Four screws hold a spraying drone's thin plastic canopy to metal posts inside it. This part fills the gap at each screw, so that tightening doesn't dent the canopy and vibration doesn't make it rattle.

- Post: a flat, upright face 12 mm wide, with an M4 thread.
- Canopy: its inner face is 5.5 mm from the post at the screw, and leans 3 degrees from it.
- An M4 screw passes through canopy and part into the post.
- The canopy comes off often for service; the part should stay on its post.
- Outdoors, 0 to 40 °C, with dust and spray drift.
- 1,200 a year.

The gap isn't parallel. Over a 12 mm face, 3 degrees changes it by 0.6 mm, so it runs from about 5.2 to 5.8 mm. A hard spacer would touch on one edge only. Rubber 6 mm thick is squeezed everywhere, by 0.2 mm at the wide side and 0.8 mm at the narrow one, and so takes up the lean without a wedge shape that could be fitted the wrong way round.

That leaves a plain ring, laser-cut from EPDM sheet, which stands weather and water. It is 12 mm across, as wide as the post, to spread the screw's force on the canopy. The 4.5 mm hole clears the M4 screw. Both faces are flat, so either can be glued to the post.

The part in FreeCAD (millimetres):

```python
"""Canopy pad."""

import FreeCAD as App
import Part
from FreeCAD import Vector

CANOPY_PAD_T = 6
POST = 12


def ring(outer, inner, z0, z1):
    base = Vector(0, 0, z0)
    return Part.makeCylinder(outer / 2, z1 - z0, base).cut(Part.makeCylinder(inner / 2, z1 - z0, base))


def make_canopy_pad():
    return ring(POST, 4.5, 0, CANOPY_PAD_T)


result = make_canopy_pad()
Part.show(result)
```
